This bracket hangs the left spray pump of a crop-spraying drone behind its rear frame beam, 20,000 a year.

Datum: on the pump's flat mounting face, above its axis; x away from the beam, y toward the aircraft's middle, z up.
- Beam face: x −39, upright, reaching from 15 above to 45 below the datum. M4 threads at y ±14, z −8.
- Pump: hangs below z 0, with M4 threads at x ±14, y ±22. The screws are M4 × 20 from above and need 8 mm of thread.
- Guide an 8 mm hose upright at y −57, x −14, and keep a place for a second one at x 0.
- Pump mass 0.55 kg; the drone can pull 3 g with its tank empty. The pump turns at 3,000 rpm.
- It must drain, and the pump is changed in the field.
- Pesticide and hose-down.

The load is small, 0.55 × 9.81 × 3 = 16 N at 39 mm from the beam, but the pump shakes, so I want depth rather than solid plastic. The bracket is an open lattice of 2.6 mm ribs, 12 mm high. It is stiff in bending, its walls are even for moulding, and water falls through.

A 3.5 mm wall stands against the beam, 78 mm wide and reaching 14 mm below the pump's face. Its lower edge is 6 mm under the screws, so the moment of 630 N mm pulls each one with about 53 N.

Four bosses run the full 12 mm, which leaves the M4 × 20 screws 8 mm in the pump. They are reached from above, so the pump drops off without disturbing the bracket.

Two cross ribs run on past the edge and end in 8 mm eyes for the hoses. Glass-filled nylon suits the load. Ribs, bosses and eyes all draw upright, and the upright inside corners have a 1.2 mm radius. The short corners under the ribs, where they meet the wall, stay sharp; the pump's weight presses them together.

The model, in CadQuery:

```python
"""Pump bracket left. A lattice that the pump hangs from. The origin is over the pump's axis; x points away from the beam."""

import math
import cadquery as cq


def tan(degrees):
    return math.tan(math.radians(degrees))


DRAFT, CORE_DRAFT = 1.2, 0.6
END_X = 265
END_W = 40
END_OUT = END_X + END_W / 2
HOSE_D = 8
PUMP_AT = (324, 128, 519)
PUMP_SCREWS = [(x, y) for x in (-14, 14) for y in (-22, 22)]
TRAY_Z, TRAY_H, TRAY_SCREWS_Y, TRAY_SCREW_Z = 553, 12, (-14, 14), 545
TRAY_EYES = [(-14, 57), (0, 57)]


def boss(x, y, d, height, draft=DRAFT):
    """A round boss or cored hole that narrows downwards from the top of the tray."""
    return (
        cq.Workplane("YZ", origin=(x, y, TRAY_H))
        .polyline([(0, 0), (d / 2, 0), (d / 2 - height * tan(draft), -height), (0, -height)])
        .close()
        .revolve(360, (0, 0, 0), (0, 1, 0))
    )


TRAY_BACK = END_OUT - PUMP_AT[0]
hand = -1
machined = True

top = cq.Workplane("XY", origin=(0, 0, TRAY_H))
tray = top.moveTo(TRAY_BACK + 1.75, 0).rect(3.5, 78).extrude(-TRAY_H - 14, taper=CORE_DRAFT)
for y in (-36, -22, -7, 7, 22, 36):
    tray = tray.union(
        top.moveTo((14 + TRAY_BACK + 1) / 2, y).rect(14 - TRAY_BACK - 1, 2.6).extrude(-TRAY_H, taper=DRAFT)
    )
for x, more in ((-26, 0), (-14, 16), (0, 16), (14, 0)):
    tray = tray.union(top.moveTo(x, hand * more / 2).rect(2.6, 74.6 + more).extrude(-TRAY_H, taper=DRAFT))

spots = [(x, hand * y, 10, 4.5) for x, y in PUMP_SCREWS]
spots += [(x, hand * y, HOSE_D + 4.6, HOSE_D) for x, y in TRAY_EYES]
for x, y, outer, bore in spots:
    tray = tray.union(boss(x, y, outer, TRAY_H))

# The upright edges of the lattice, without its two outer corners, are all inside corners
tray = (
    tray.edges()
    .filter(lambda e: 1 < e.Center().z < TRAY_H - 1)
    .filter(lambda e: not (e.Center().x > 14 and abs(e.Center().y) > 36))
    .fillet(1.2)
)

for x, y, outer, bore in spots:
    tray = tray.cut(boss(x, y, bore, TRAY_H, -CORE_DRAFT))

if machined:
    tray = tray.cut(
        cq.Workplane("YZ", origin=(TRAY_BACK, 0, TRAY_SCREW_Z - TRAY_Z))
        .pushPoints([(y, 0) for y in TRAY_SCREWS_Y])
        .circle(4.5 / 2)
        .extrude(6)
    )

result = tray
```
